- Closes a cast box on a robot's frame and carries the electronics, so that they come out with it.
- Seen from inside, datum at the lower left of the box's 245 × 324 mm outline. The corners are arcs round (215, 294), (30, 294), (30, 30) and (215, 129), radius 30, and (100, 40), radius 40.
- Eight M6 threads in the box's rim, evenly spaced 8 mm inside the outline, under a rubber gasket.
- Brake board 76 × 170 at (66, 146), on six M3 standoffs; measuring board 100 × 130 at (166, 219), on four. Their studs are 4 mm long.
- Battery at (66, 274), on two M4 screws 66 mm apart.
- Six push buttons with 8 mm stems, 22 mm apart up the middle of the brake board, worked from outside under a guard held by two M4 screws 146 mm apart. A rubber seal under the guard hugs the stems.
- Dust and oil mist. 1,200 a year.

Everything hangs on threads in this plate, so I choose the thickness for them. At 4.76 mm the 4 mm standoff studs engage fully and don't show outside; 3 mm sheet would let them through. The same thickness gives the M4 screws nearly seven turns and keeps the plate flat on its gasket between screws about 120 mm apart.

The plate is laser-cut from S235 to the outline of the box, tapped in a jig and painted. Ten M3 and four M4 threads replace loose nuts, which could fall among the boards. The eight rim holes are 7 mm for M6. Six 9 mm holes pass the button stems with 0.5 mm all round, so that a slightly shifted board doesn't jam a button. Both outer edges have a 0.5 mm chamfer, because a fitter holds the cover by its rim.

The model, in CadQuery:

```python
"""Board cover. The lower left of its outline, the brief's datum, is at (120, 346); the outer face is on z = 0 and the boards are on the +z side."""

import math
import cadquery as cq


def polar(radius, angle, centre=(0, 0)):
    return centre[0] + radius * math.cos(math.radians(angle)), centre[1] + radius * math.sin(math.radians(angle))


def grown(circles, by):
    return [(u, v, r + by) for u, v, r in circles]


def wraps(circles):
    """For a belt laid anticlockwise round circles: the angles at which it meets and leaves each."""
    leaves = [math.degrees(math.atan2(b[1] - a[1], b[0] - a[0]) - math.acos((a[2] - b[2]) / math.dist(a[:2], b[:2]))) for a, b in zip(circles, circles[1:] + circles[:1])]
    return [(leaves[k - 1], leaves[k - 1] + (leaves[k] - leaves[k - 1]) % 360) for k in range(len(circles))]


def belt(circles):
    arcs = [[polar(c[2], a, c) for a in (a0, (a0 + a1) / 2, a1)] for c, (a0, a1) in zip(circles, wraps(circles))]
    outline = cq.Workplane("XY").moveTo(*arcs[0][0]).threePointArc(*arcs[0][1:])
    for start, middle, end in arcs[1:]:
        outline = outline.lineTo(*start).threePointArc(middle, end)
    return outline.close()


def along(circles, count, start=0.0):
    """Points evenly spaced on a belt."""
    line = belt(circles).val()
    return [(round(p.x, 1), round(p.y, 1)) for p in (line.positionAt((k + start) / count) for k in range(count))]


EDGE_BREAK = 0.5  # the chamfer on cut edges that a hand meets
BOARD_BOX = [(335, 640, 30), (150, 640, 30), (150, 376, 30), (220, 386, 40), (335, 475, 30)]
BOARD_COVER_SCREWS = along(grown(BOARD_BOX, -8), 8, 0.15)
BOARD_COVER_T = 4.76
BRAKE_BOARD, BRAKE_BOARD_AT = (76, 170), (186, 492)
MEASURING_BOARD, MEASURING_BOARD_AT = (100, 130), (286, 565)
BUTTONS = [(0, 22 * (2.5 - k)) for k in range(6)]
GUARD_SCREWS = [(0, -73), (0, 73)]
BATTERY_AT = (186, 620)
BATTERY_SCREWS = [(-33, 0), (33, 0)]
BOARD_HOLES = {size: [(sx * (size[0] / 2 - 6), sy * (size[1] / 2 - 6)) for sx in (-1, 1) for sy in rows] for size, rows in ((BRAKE_BOARD, (-1, 0, 1)), (MEASURING_BOARD, (-1, 1)))}
STANDOFFS = [(at[0] + u, at[1] + v) for size, at in ((BRAKE_BOARD, BRAKE_BOARD_AT), (MEASURING_BOARD, MEASURING_BOARD_AT)) for u, v in BOARD_HOLES[size]]
BOARD_COVER_M4 = [(at[0] + u, at[1] + v) for at, spots in ((BRAKE_BOARD_AT, GUARD_SCREWS), (BATTERY_AT, BATTERY_SCREWS)) for u, v in spots]

buttons = [(BRAKE_BOARD_AT[0] + u, BRAKE_BOARD_AT[1] + v) for u, v in BUTTONS]
cover = (
    belt(BOARD_BOX)
    .extrude(BOARD_COVER_T)
    .faces("|Z")
    .edges()
    .chamfer(EDGE_BREAK)
    .faces(">Z")
    .workplane(origin=(0, 0, 0))
    .pushPoints(BOARD_COVER_SCREWS)
    .hole(7)
    .pushPoints(buttons)
    .hole(9)
    .pushPoints(BOARD_COVER_M4)
    .hole(4)
    .pushPoints(STANDOFFS)
    .hole(3)
)

result = cover
```
